Everything on a robot's suction gripper hangs from this part, which bolts to the tool flange. From the flange's axis, y up: the flange ends in a 50 mm spigot, 6 mm high, with four M6 threads 10 mm deep on a 40 mm circle at 45°, a 6 mm dowel at x 20 and a grease plug in the middle that must stay reachable. A sheet tray, 206 mm wide inside, has its floor at y −123 and side walls up to y 35, with M4 clearance holes at y −100 and 15. Two connector brackets stand on the top edge at x 12 and 52, each with two M4 clearance holes 22 mm apart. Gripper and carton load the flange with up to 97 N m. The plan is 400 a year.

A flat plate can take all three neighbours: the flange on its face, the tray on its sides and the brackets on its top. I use 10 mm aluminium 6061, the thickness that lets M4 threads go into the edges with 3 mm of metal on each side.

The blank, 206 × 248 mm, is cut by laser. A 50 mm recess, 3 mm deep, is then milled to centre the plate on the spigot, and a reamed hole takes the dowel, which sets the angle. Under the M6 heads 7 mm remain, so a 16 mm screw gets 9 mm of thread. At 97 N m each of the four screws sees about 97,000 / 28.3 / 2 = 1,700 N, well under its preload.

A 9 mm hole in the middle reaches the grease plug. The edge threads are drilled in a jig, ten mm deep: two in each side and four in the top. Three more 9 mm holes lie in a row near the bottom. Nothing is fixed to them or passes through them, so they can be left out.

The part in build123d (millimetres):

```python
"""Back plate."""

import math
from typing import NamedTuple
from build123d import *

PITCH = {3: 0.5, 4: 0.7, 5: 0.8, 6: 1, 8: 1.25, 10: 1.5, 12: 1.75, 16: 2}
CLEAR = {3: 3.4, 4: 4.5, 5: 5.5, 6: 6.6, 8: 9, 10: 11, 12: 13.5, 16: 18}
HEAD = {3: 5.5, 4: 7, 5: 8.5, 6: 10, 8: 13, 10: 16, 12: 18, 16: 24}  # ISO 4762
WAYS = {"+X": (1, 0, 0), "-X": (-1, 0, 0), "+Y": (0, 1, 0), "-Y": (0, -1, 0), "+Z": (0, 0, 1), "-Z": (0, 0, -1)}


def face_at(way, x=0, y=0, z=0):
    """A work plane through a point that looks along an axis; its own x is X, or Y where it looks along X."""
    return Plane((x, y, z), x_dir=(0, 1, 0) if way[1] == "X" else (1, 0, 0), z_dir=WAYS[way])


def polar(r, angle):
    return r * math.cos(math.radians(angle)), r * math.sin(math.radians(angle))


def circle_of(d, count, start=0):
    return [polar(d / 2, start + 360 * k / count) for k in range(count)]


def rounded_box(x0, x1, y0, y1, r):
    """The corner circles of a rounded rectangle."""
    return [(x1 - r, y1 - r, r), (x0 + r, y1 - r, r), (x0 + r, y0 + r, r), (x1 - r, y0 + r, r)]


def tangents(circles):
    """For circles (x, y, r) in anticlockwise order: the angles at which a band round them meets and leaves each."""
    leave = [math.degrees(math.atan2(b[1] - a[1], b[0] - a[0]) - math.acos((a[2] - b[2]) / math.dist(a[:2], b[:2]))) for a, b in zip(circles, circles[1:] + circles[:1])]
    return [(leave[k - 1], leave[k - 1] + (leave[k] - leave[k - 1]) % 360) for k in range(len(circles))]


def band(circles, plane=Plane.XY):
    """The sketch inside a band laid round circles."""
    arcs = [[Vector(x, y) + Vector(*polar(r, t)) for t in (a, (a + b) / 2, b)] for (x, y, r), (a, b) in zip(circles, tangents(circles))]
    with BuildSketch(plane) as sketch:
        with BuildLine():
            for arc, after in zip(arcs, arcs[1:] + arcs[:1]):
                ThreePointArc(*arc)
                Line(arc[2], after[0])
        make_face()
    return sketch.sketch


def pad(circles, plane, height, draft=0, edge=0, mode=Mode.ADD):
    """Extrudes a band from a plane, with draft and a rounded far edge."""
    with BuildPart(mode=Mode.PRIVATE) as block:
        extrude(band(circles, plane), amount=height, dir=plane.z_dir, taper=draft)
        if edge:
            fillet(block.faces().sort_by(Axis(plane.origin, plane.z_dir))[-1].edges(), edge)
    add(block.part, mode=mode)


def turned(profile, plane=Plane.XY, mode=Mode.ADD):
    """Revolves a closed profile of (diameter, height) or (diameter, height, fillet) about the plane's normal."""
    with BuildSketch(Plane(plane.origin, x_dir=plane.x_dir, z_dir=-plane.y_dir), mode=Mode.PRIVATE) as half:
        with BuildLine():
            Polyline(*[(p[0] / 2, p[1]) for p in profile], close=True)
        make_face()
        for d, z, r in (p for p in profile if len(p) > 2):
            fillet(half.vertices().sort_by_distance((d / 2, z, 0))[0], r)
    revolve(half.sketch, axis=Axis(plane.origin, plane.z_dir), mode=mode)


STOCK = 3  # a Flat clears 1 more than this above its plane, unless told otherwise
LEAD = 0.5  # lead-in chamfer


class Holes(NamedTuple):
    """Like holes that go down from a plane. kind: "drill", "tap" or "ream"; sunk: diameter and height of a counterbore above the plane."""
    plane: Plane
    points: list
    d: float
    depth: float
    kind: str = "drill"
    blind: bool = False
    sunk: tuple = None
    fine: float = None
    point: float = 140  # of the drill

    @property
    def pitch(self):
        return self.fine or PITCH[self.d]

    @property
    def pilot(self):
        """Diameter and depth of the drilled hole."""
        if self.kind == "tap":
            return self.d - self.pitch, self.depth + 3 * self.pitch * self.blind
        return (round((self.d - 0.15) / 0.05) * 0.05, self.depth + self.blind) if self.kind == "ream" else (self.d, self.depth)


class Bore(NamedTuple):
    """A stepped bore down from a plane: steps of (diameter, depth), with a lead-in as third number on those that fit."""
    plane: Plane
    steps: list


class Flat(NamedTuple):
    """A face or pocket floor: all that stands on the plane inside a band of circles is cut away, up to a height."""
    plane: Plane
    circles: list
    height: float = STOCK + 1


def tapped(plane, points, d, depth, blind=True, **more):
    return Holes(plane, points, d, depth, "tap", blind, **more)


def cleared(plane, points, d, depth, sunk=0):
    return Holes(plane, points, CLEAR[d], depth, sunk=(math.ceil(HEAD[d] * 1.09), sunk) if sunk else None)


def hole_profile(holes):
    d, deep = holes.pilot
    top = [(0, holes.sunk[1]), holes.sunk, (holes.sunk[0], 0), (holes.d, 0)] if holes.sunk else [(0, 0.1), (holes.d, 0.1)]
    if not holes.blind:
        return [*top, (holes.d, -holes.depth - 0.1), (0, -holes.depth - 0.1)]
    foot = [(holes.d, -holes.depth), (d, -holes.depth), (d, -deep)] if holes.kind == "tap" else [(holes.d, -deep)]
    return [*top, *foot, (0, -deep - d / 2 / math.tan(math.radians(holes.point / 2)))]


def bore_profile(bore):
    profile, top = [(0, 0)], 0
    for d, depth, *lead in bore.steps:
        profile += [(d + 2 * lead[0], top), (d, top - lead[0])] if lead else [(d, top)]
        profile.append((d, top := -depth))
    return [*profile, (0, top)]


def machine(*features):
    """Cuts faces, bores and holes into the part being built."""
    for feature in features:
        if isinstance(feature, Flat):
            pad(feature.circles, feature.plane, feature.height, mode=Mode.SUBTRACT)
        elif isinstance(feature, Bore):
            turned(bore_profile(feature), feature.plane, Mode.SUBTRACT)
        else:
            with BuildPart(mode=Mode.PRIVATE) as hole:
                turned(hole_profile(feature))
            with Locations(*[feature.plane.location * Pos(*point) for point in feature.points]):
                add(hole.part, mode=Mode.SUBTRACT)


def plate_part(circles, thickness, *features):
    with BuildPart() as part:
        pad(circles, Plane.XY, thickness)
        machine(*features)
    return part.part


TOOL_SPIGOT = 50
TOOL_POINTS = circle_of(40, 4, 45)
TOOL_DOWEL = [(20, 0)]
GRIPPER_HALF = 103
GRIPPER_LOW = -123
BACK_HIGH = 125
GRIPPER_PLATE_T = 10
FLANGE_RECESS = 3
TRAY_SCREW_YS = (-100, 15)
GRIPPER_FACE = Plane.XY.offset(GRIPPER_PLATE_T)
EDGE_THREADS = [tapped(face_at(way, WAYS[way][0] * GRIPPER_HALF, 0, GRIPPER_PLATE_T / 2), [(y, 0) for y in TRAY_SCREW_YS], 4, 10) for way in ("+X", "-X")]
BACK_PLATE = rounded_box(-GRIPPER_HALF, GRIPPER_HALF, GRIPPER_LOW, BACK_HIGH, 4)
BACK_PLATE_SEAT = [Bore(face_at("-Z"), [(TOOL_SPIGOT, FLANGE_RECESS, LEAD)]), cleared(face_at("-Z", z=FLANGE_RECESS), TOOL_POINTS, 6, GRIPPER_PLATE_T - FLANGE_RECESS),
                   Holes(face_at("-Z", z=FLANGE_RECESS), TOOL_DOWEL, 6, GRIPPER_PLATE_T - FLANGE_RECESS, "ream"),
                   Holes(face_at("-Z", z=FLANGE_RECESS), [(0, 0)], 9, GRIPPER_PLATE_T - FLANGE_RECESS),  # over the grease plug
                   Holes(GRIPPER_FACE, [(x, -88) for x in (-45, 0, 45)], 9, GRIPPER_PLATE_T)]
TAB_SCREWS = [(-11, 0), (11, 0)]
TAB_THREADS = [tapped(face_at("+Y", x, BACK_HIGH, GRIPPER_PLATE_T / 2), TAB_SCREWS, 4, 10) for x in (52, 12)]  # for the tool lead and the camera's data lead

result = plate_part(BACK_PLATE, GRIPPER_PLATE_T, *BACK_PLATE_SEAT, *EDGE_THREADS, *TAB_THREADS)
```
